Inside a robot's dirty-water tank, a loose basket catches debris at the mouth of the inlet pipe. Design what it sits in.

The holder is carried by a standard two-screw pipe clamp, 71 x 30, on the 38 pipe. Its flat seat lies 29 below the pipe's axis, and its M6 screws are 52 apart. Take the middle between those screws as datum. The pipe ends 18 ahead of it. The basket's centre is 72 ahead. Below its ledge the basket is 99 x 89 with corners of R 8.5; the ledge itself is 106 x 96, and lies level with the clamp's seat.

A hand may press the basket home with 100 N. The part lives in dirty water and detergent, and goes in through a neck of 264 x 154. Hands reach past it. 300 a year.

Ledge and clamp seat share one level, so the holder can be a single flat plate: the clamp's base at one end, a frame for the basket at the other. Stainless 304 needs no coat that wet dirt could lift, and the laser cuts it in one go.

The opening is 100 x 90. The basket drops in with 0.5 mm all round, and its ledge rests on about 2.7 mm of steel beside the opening's broken edge.

The weak section is the pair of 12 mm strips beside the opening. A push of 100 N, 45 mm ahead of their roots, gives 4.5 N m, and 4,500 / (24 x 4.76² / 6) = 50 MPa. At 3.04 mm it would be 122, but the same push on the far edge alone would reach about 240 and bend the plate a little, as 304 yields from about 210. So it is 4.76 thick, which brings that push down to 9,000 / (24 x 4.76² / 6) = 99 MPa. All of the thickness lies below the seat.

Two M6 clinch nuts sit in holes of 8.75, because nobody can hold a loose nut in there. At 124 x 141 the plate passes the neck, and its corners are rounded for the hands. Its edges, as sharp as the laser leaves them, could cut a hand that reaches past, so those of the outline and of the basket's opening are broken by 0.3 on both faces. The two nut holes stay unbroken, as the nuts grip by the metal at their rims.

The model, in build123d:

```python
"""Basket holder."""

from math import acos, radians, sin, tan
from build123d import *

T5 = 4.76
BREAK = 0.3  # of cut edges that a hand meets
INLET_Y = (-18, 226)
CUT = Mode.SUBTRACT
FAR = 1200
SIDES = (1, -1)


def path(points, close=True):
    """Lines through (u, v) or (u, v, corner radius)."""
    spots = [Vector(p[0], p[1]) for p in points]
    corners = []
    for k, (p, spot) in enumerate(zip(points, spots)):
        if len(p) < 3:
            corners.append((spot, None, spot))
            continue
        a, b = (spots[k - 1] - spot).normalized(), (spots[(k + 1) % len(spots)] - spot).normalized()
        half = acos(a.dot(b)) / 2
        corners.append((spot + a * (p[2] / tan(half)), spot + (a + b).normalized() * (p[2] / sin(half) - p[2]), spot + b * (p[2] / tan(half))))
    edges = []
    for k, (start, middle, end) in enumerate(corners):
        if middle is not None:
            edges.append(Edge.make_three_point_arc(start, middle, end))
        following = corners[(k + 1) % len(corners)][0]
        if (close or k + 1 < len(corners)) and (following - end).length > 1e-6:
            edges.append(Edge.make_line(end, following))
    return Wire(edges)


def outline(points):
    face = Face(path(points))
    return face if face.normal_at().Z > 0 else -face


def both(points):
    """A half outline and its mirror image."""
    return [*points, *((-p[0], *p[1:]) for p in reversed(points))]


def oblong(w, h, r, u=0, v=0):
    return outline([(u + a * w / 2, v + b * h / 2, r) for a, b in ((1, -1), (1, 1), (-1, 1), (-1, -1))])


def along(x):
    """Sketch plane in y and z."""
    return Plane((x, 0, 0), x_dir=(0, 1, 0), z_dir=(1, 0, 0))


def prism(face, plane, depth):
    return Solid.extrude(plane * face, plane.z_dir * depth)


def block(xs, ys, zs):
    return Solid.make_box(abs(xs[1] - xs[0]), abs(ys[1] - ys[0]), abs(zs[1] - zs[0]), Plane((min(xs), min(ys), min(zs))))


def allowance(t, angle):
    """The flat length of a bend whose inner radius is one thickness."""
    return radians(abs(angle)) * 1.38 * t


def folded(flat, t, bends):
    """A flat pattern on z = 0, bent at (x, angle) along y; what lies at x = 0 stays put."""
    blank = prism(flat, Plane.XY, t)
    strip = lambda a, b: (blank & block((a, b), (-FAR, FAR), (-1, t + 1))).solids()
    parts, base = [], []
    for way in SIDES:
        edge, wing = way * FAR, []
        for x, angle in sorted((b for b in bends if b[0] * way > 0), key=lambda b: -abs(b[0])):
            half = way * allowance(t, angle) / 2
            axis = Axis((x - half, 0, 2 * t if angle > 0 else -t), (0, -way * angle, 0))
            spans = [s.bounding_box() for s in strip(x - 0.001, x + 0.001)]
            wing = [(Pos(-2 * half) * s).rotate(axis, abs(angle)) for s in (*wing, *strip(x + half, edge))]
            wing += [Solid.revolve(along(x - half) * outline([(b.min.Y, 0), (b.max.Y, 0), (b.max.Y, t), (b.min.Y, t)]), abs(angle), axis) for b in spans]
            edge = x - half
        parts += wing
        base.append(edge)
    return strip(*base)[0].fuse(*parts, tol=1e-4).clean()


def sheet_part(flat, t, bends=()):
    with BuildPart(mode=Mode.PRIVATE) as part:
        if bends:
            add(folded(flat, t, bends))
        else:
            extrude(flat, amount=t, dir=(0, 0, 1))
    return part.part


def pierced(face, *holes):
    """A sketch with openings: faces, or (diameter, centres). Holes of 3, 4, 5, 6 and 8 are tapped."""
    with BuildSketch(mode=Mode.PRIVATE) as sketch:
        add(face)
        for hole in holes:
            if isinstance(hole, tuple):
                with Locations([tuple(p) for p in hole[1]]):
                    Circle(hole[0] / 2, mode=CUT)
            else:
                add(hole, mode=CUT)
    return sketch.face()


def mirrored(x, y):
    return [(s * x, y) for s in SIDES]


BASKET = (110, 100)
BASKET_LEDGE = 5.5
PIPE_CLAMP = (71, 30, 58)
CLAMP_PITCH = 52
CLINCH_M6 = 8.75
BASKET_Y, CLAMP_Y = INLET_Y[0] - 4 - BASKET[1] / 2, INLET_Y[0] + PIPE_CLAMP[1] / 2 + 3


def basket_plan(inset):
    return oblong(BASKET[0] - 2 * inset, BASKET[1] - 2 * inset, 14 - inset)


def flat_basket_holder():
    """The base plate of a clamp on the inlet pipe; the basket's ledge lies on it."""
    half, rear = BASKET[0] / 2 + 7, CLAMP_Y + PIPE_CLAMP[1] / 2
    edge = [(half, BASKET_Y - BASKET[1] / 2 - 4, 18), (half, INLET_Y[0], 15), (PIPE_CLAMP[0] / 2 + 3, rear, 6)]
    return pierced(outline(both(edge)), Pos(0, BASKET_Y) * basket_plan(BASKET_LEDGE - 0.5), (CLINCH_M6, mirrored(CLAMP_PITCH / 2, CLAMP_Y))), T5


with BuildPart() as holder:
    add(sheet_part(*flat_basket_holder()))
    # The nut holes, whose rims are single edges, stay unbroken
    chamfer([edge for face in holder.faces().filter_by(Plane.XY) for wire in face.wires() if len(wire.edges()) > 1 for edge in wire.edges()], BREAK)

result = holder.part
```
